Please design the wheel that carries a crawler's track between its end sprockets. It turns freely on a fixed steel axle of 19.95 mm diameter, between two plates 166 mm apart.

The track hangs on two 10B-1 roller chains. Measured from the inner plate's face, their middles lie at 36 and 152 mm. The chain's rollers are 10.16 mm across, with 9.65 mm free between the inner link plates. Link plates are 14.73 mm high and pins 19.6 mm long. The pins pass 55.8 mm from the axle's centre, and the tabs that carry the cleats pass at 64 mm. The next wheel is 128 mm away.

A run may sag 7 mm away from the wheel and must still not wander off sideways. At worst one wheel carries 1,300 N. Chain speed is 0.23 m/s, in seawater with sand and without grease. We need 50 a year.

The wheel has to run wet and ungreased, so it is turned from acetal and needs no separate bush. A bore of 20.25 mm leaves 0.3 mm of play on the axle. Over its 165 mm length the pressure is 1,300 / (20 × 165) = 0.4 MPa.

Two rims, 101 mm across and 8 mm wide, fit between the link plates and carry the chain's rollers, which pass 50.7 mm from the centre. Beside each rim the wheel drops to 90 mm or less, so that the plates, whose edges pass at 48.4 mm, hang free.

A flange of 118 mm stands on the inner side of each chain, 1 mm beyond the pin ends. It reaches 10.6 mm past the plates' edges, so 3.6 mm still overlap when a run sags 7 mm. The flange also stays 5 mm inside the cleats' tabs. Two flanges facing opposite ways guide the track in both directions. Between them the body narrows to 45 mm.

CAD program (OpenSCAD, mm):

```openscad
// Road roller.

$fn = 180;

HALF = 358;
CHAIN_PIN_L = 19.6;
TRACK_X = 452;
STRAND = 58;
ROLLER_D = 101;
// a flange on the inner side of each chain keeps a sagging run on the rollers
FLANGE_D = 118;
FLANGE_T = 6;
FLANGE_PLAY = 1;
FLANGE_ROOT = 90;
AXLE_D = 20;
AXLE_L = 166;
WHEEL_MID = TRACK_X - HALF;  // the track's middle, from the side plate

function toward(a, b, d) = a + d * (b - a) / norm(b - a);

function at_z(p, z) = len(p) > 2 ? [p[0], z, p[2]] : [p[0], z];

// Revolves (diameter, z) or (diameter, z, chamfer) about z.
module turned(profile) {
    n = len(profile);
    plain = [for (p = profile) [p[0] / 2, p[1]]];
    points = [
        for (k = [0 : n - 1])
            each (len(profile[k]) > 2
                ? [for (w = [plain[(k + n - 1) % n], plain[(k + 1) % n]])
                    toward(plain[k], w, profile[k][2])]
                : [plain[k]])
    ];
    rotate_extrude() polygon(points);
}

// The profile of a wheel with a rim under each chain, which has a flange beside it; z = 0 is the side plate.
function spool(rim, width, drum, core, hub, bore, play) =
    let (
        face = CHAIN_PIN_L / 2 + FLANGE_PLAY,
        crown = [
            [hub, -width / 2],
            [rim, -width / 2],
            [rim, width / 2],
            [FLANGE_ROOT, width / 2],
            [FLANGE_ROOT, face],
            [FLANGE_D, face, 1.5],
            [FLANGE_D, face + FLANGE_T],
            [drum, face + FLANGE_T],
            [drum, 28],
            [core, 28]
        ],
        near = [for (p = crown) at_z(p, WHEEL_MID - STRAND + p[1])],
        far = [for (k = [len(near) - 1 : -1 : 0]) at_z(near[k], 2 * WHEEL_MID - near[k][1])]
    )
    concat(
        [[bore, play, 0.5], [hub, play, 1]],
        near,
        far,
        [[hub, AXLE_L - play, 1], [bore, AXLE_L - play, 0.5]]
    );

turned(spool(ROLLER_D, 8, 70, 45, 36, AXLE_D + 0.25, 0.5));
```
